A pool robot's supply cable must never pull on its plug. This part clamps it to the hull and takes a pull of 200 N, which runs along the cable and then turns upward just past the clamp.

Datum: the cable's axis, which lies level with the top of the hull's bosses, in mm. The cable is 7.4 across with a soft jacket. Two bosses for 3.5 screws stand 9 to each side of the axis. Under the cable, the hull has two cross ribs, each 1.6 thick, 6.5 either way from the line between the bosses. Each rib has a half-round groove of 6.4 diameter on the cable's axis. On one side, a wall stands 14 from the axis.

Chlorinated water, 5 to 45 °C. One per robot, 30,000 a year.

Friction alone would let a wet jacket creep, so the saddle bites. Two teeth stand exactly over the hull's ribs, with the same 6.4 mm bore. Together they press 0.5 mm into the jacket all round. Each ring bears on π(3.7² − 3.2²) = 10.8 mm², so 200 N gives about 9 MPa on the jacket, to be tested.

Between the teeth the bore is 7.8 mm and leaves the cable free. At each mouth the cable turns upward over a round of 2 mm radius, which runs from the bore to the end face. A plain flare, 1 mm over the last 2.6 mm, would be a cone of only 21° and end in a sharp edge, which a pull of 200 N would press into the soft jacket. In an arch 12.2 mm across, the round would leave a rim of only 0.2 mm, so the arch grows from 12.2 to 14.2 mm across over the last 3 mm at each end. At 200 N the round still bears on the jacket with about 200 / (2 × 7.4) = 14 MPa, to be tested.

The upward pull lifts the foot at one end, and the foot tips about the hull's far rib, whose edge lies 7.3 mm beyond the screws. The cable's axis rises 3.7 mm outside the end face, so 10.5 + 3.7 + 7.3 = 21.5 mm from that edge. Each screw therefore holds up to 200 × 21.5 / 7.3 / 2 = 295 N, to be tested. They go through a foot 3 mm thick, 21 × 26 mm, which stays 1 mm clear of the wall. The arch over the cable is 2.2 mm thick, but thins to 1.2 mm at the mouths.

It is moulded in acetal, which is stiff and creeps little under steady load. With the foot as the parting line, the core forms the groove and its teeth, and no slide is needed.

CAD program (CadQuery, mm):

```python
"""Cable saddle. Its two teeth and the ribs under them bite 0.5 into the cable's jacket, and lead a pull of 200 N into the hull. Its mouths are rounded, since the cable turns upward there."""

import cadquery as cq

CLEAR = {4.2: 4.8, 3.5: 4.1, 2.9: 3.4}
CABLE_D = 7.4
ANCHOR_SCREW = 9
ANCHOR_TOOTH = 6.5
ANCHOR_BORE = 6.4
MOUTH_R = 2  # the cable bends over it

free, bite, end = CABLE_D / 2 + 0.2, ANCHOR_BORE / 2, ANCHOR_TOOTH + 4
arch = free + 2.2  # grows by 1 at each end, to leave a rim round the mouth
bore = [
    (ANCHOR_TOOTH - 1.4, free),
    (ANCHOR_TOOTH - 0.8, bite),
    (ANCHOR_TOOTH + 0.8, bite),
    (ANCHOR_TOOTH + 1.4, free),
    (end, free),
]

# profiles of (x, r), revolved about x
saddle = (
    cq.Workplane("XY")
    .polyline([(-end, 0), (-end, arch + 1), (3 - end, arch), (end - 3, arch), (end, arch + 1), (end, 0)])
    .close()
    .revolve(180, (0, 0, 0), (1, 0, 0))
)
plate = (
    cq.Workplane("XY")
    .rect(2 * end, 2 * ANCHOR_SCREW + 8)
    .extrude(3)
    .edges("|Z")
    .fillet(3)
)
channel = (
    cq.Workplane("XY")
    .polyline([(-end, 0), *((-x, r) for x, r in bore[::-1]), *bore, (end, 0)])
    .close()
    .revolve(360, (0, 0, 0), (1, 0, 0))
)
saddle = saddle.union(plate).cut(channel)

saddle = (
    saddle.edges("%CIRCLE")
    .filter(lambda e: abs(e.radius() - free) < 0.01 and abs(e.Center().x) > end - 0.01)
    .fillet(MOUTH_R)
)

screws = (
    cq.Workplane("XY")
    .pushPoints([(0, -ANCHOR_SCREW), (0, ANCHOR_SCREW)])
    .circle(CLEAR[3.5] / 2)
    .extrude(3)
)

result = saddle.cut(screws)
```
